The front bearing of a servo motor, 35 mm outside, sits in a bored flange, and something must stop its outer ring from moving rearwards under 138 N. With the ring's rear face as datum, the flange around it lies 0.2 mm lower and has three M3 threads at radius 21.3 mm, 120° apart. The ring's flat land runs from 30.1 to 34.4 mm diameter. Inside that, a seal, set 0.3 mm back from the ring's rear face, and a 20 mm shaft collar must stay untouched at 5000 rpm. Potted coils begin 3.6 mm behind the datum, so the part and its screw heads must end before that. The surrounding frame has a 54 mm bore. It runs dry, inside the closed motor, and 30,000 are wanted each year.

A flat ring does this job, and at 30,000 a year it is pierced and blanked from DC01 strip in one die, tumbled to take off the burrs and zinc plated against rust.

Thickness comes from the 3.6 mm of room. A 1.5 mm plate under M3 button heads of 1.65 mm ends at 3.15 mm, which leaves 0.45 mm to the coils. Ordinary pan heads, 2.4 mm high, would touch them.

The 30 mm bore covers the whole flat land of the outer ring and stays 5 mm clear of the shaft's collar. Its edge reaches 0.05 mm over the seal, but does not touch it, as the seal lies 0.3 mm deeper. Because the ring stands 0.2 mm proud, the plate bears on it first, and the screws clamp it firmly. The thrust adds only 138 / 3 = 46 N to each.

At 50 mm outside, 2 mm of steel remains beyond the 3.4 mm screw holes, and there is 2 mm of room to the frame.

The model, in CadQuery:

```python
"""Bearing keeper."""

import math
import cadquery as cq

THREADS = {2: (0.4, 1.6, 2.4), 2.5: (0.45, 2.05, 2.9), 3: (0.5, 2.5, 3.4), 4: (0.7, 3.3, 4.5)}
KEEPER_D, KEEPER_BORE, KEEPER_T = 50, 30, 1.5
KEEPER_SCREW_R = 21.3
KEEPER_ANGLES = (90, 210, 330)


def polar(r, angle):
    return r * math.cos(math.radians(angle)), r * math.sin(math.radians(angle))


result = (
    cq.Workplane("XY")
    .circle(KEEPER_D / 2)
    .circle(KEEPER_BORE / 2)
    .pushPoints([polar(KEEPER_SCREW_R, a) for a in KEEPER_ANGLES])
    .circle(THREADS[3][2] / 2)
    .extrude(KEEPER_T)
)
```
